A laboratory instrument has a touchscreen behind a window in its fascia, which leans back 19° from upright. This part holds the screen there from behind.

Measure from the centre of the glass's rear face.

- The screen module is 94 x 60 x 6.5 mm. A block of electronics 60 x 36 mm, 5 mm deep, stands on the middle of its back and must stay free, with its lead.
- The module is pressed forward on a 2 mm foam gasket, which closes to 1.4 mm.
- The fascia has four 6 mm bosses with 2.3 mm pilot holes and horizontal axes. In the plane 0.8 mm behind the glass, these axes pass 51 mm to either side and 21 mm up and down the slope. Each boss ends square, 2 mm ahead of that point along its axis, and takes a 3 x 10 mm tapping screw with a 5.7 mm head.
- The fascia's side walls leave 111 mm of width.
- A finger presses the glass with about 1.5 N.
- 3,000 are needed a year.

The load is only a fingertip and the squeeze of the foam, so a flat frame 1.6 mm thick is enough. It is injection moulded in ABS.

The frame measures 110 x 58 mm with an opening of 74 x 40 mm. It bears on 10 mm of glass at each end and 9 mm along the long edges. The electronics keep 7 mm clear at the sides and about 1.7 mm above and below.

The bosses stand 19° off the frame's own axis, and a screw head on a sloping face would bend its screw. Each corner therefore has a round pad, 6.4 mm across and 4 mm long, in line with the boss. Along that line the plate is 1.7 mm thick and climbs 6.4 x tan 19° = 2.2 mm across the pad, 3.9 mm together, so 4 mm gives a full flat at both ends. The pads pass the glass with 0.8 mm to spare.

The mould opens along the pads, so their 3.2 mm holes need no slides.

The model, in OpenSCAD:

```openscad
// Screen frame, as it stands in the instrument: y to the rear, z up.
// The origin is the centre of the plate, 0.8 mm behind the glass's rear face.

$fn = 96;

BAND_LEAN = 19;
GLASS = [94, 60];
SCREEN_HOLES = [102, 42];
FRAME_T = 1.6;
FRAME_PAD = 4;
eps = 0.01;

module rounded_rectangle(width, height, r) {
    offset(r = r)
        square([width - 2 * r, height - 2 * r], center = true);
}

// Lean an XY profile back and give it its thickness along y
module leaning_plate(thickness) {
    multmatrix([
        [1, 0, 0, 0],
        [0, sin(BAND_LEAN), -1, 0],
        [0, cos(BAND_LEAN), 0, 0],
        [0, 0, 0, 1]
    ])
        linear_extrude(height = thickness, center = true)
            children();
}

// Children at the screen holes, with their z along y
module at_frame_pads() {
    for (u = [-1, 1], v = [-1, 1])
        translate([
            u * SCREEN_HOLES[0] / 2,
            v * SCREEN_HOLES[1] / 2 * sin(BAND_LEAN),
            v * SCREEN_HOLES[1] / 2 * cos(BAND_LEAN)
        ])
            rotate([-90, 0, 0])
                children();
}

module frame() {
    difference() {
        union() {
            leaning_plate(FRAME_T / cos(BAND_LEAN))
                difference() {
                    rounded_rectangle(SCREEN_HOLES[0] + 8, GLASS[1] - 2, 3);
                    rounded_rectangle(GLASS[0] - 20, GLASS[1] - 20, 3);
                }
            at_frame_pads()
                cylinder(r = 3.2, h = FRAME_PAD, center = true);
        }
        at_frame_pads()
            cylinder(r = 1.6, h = FRAME_PAD + 2 * eps, center = true);
    }
}

frame();
```
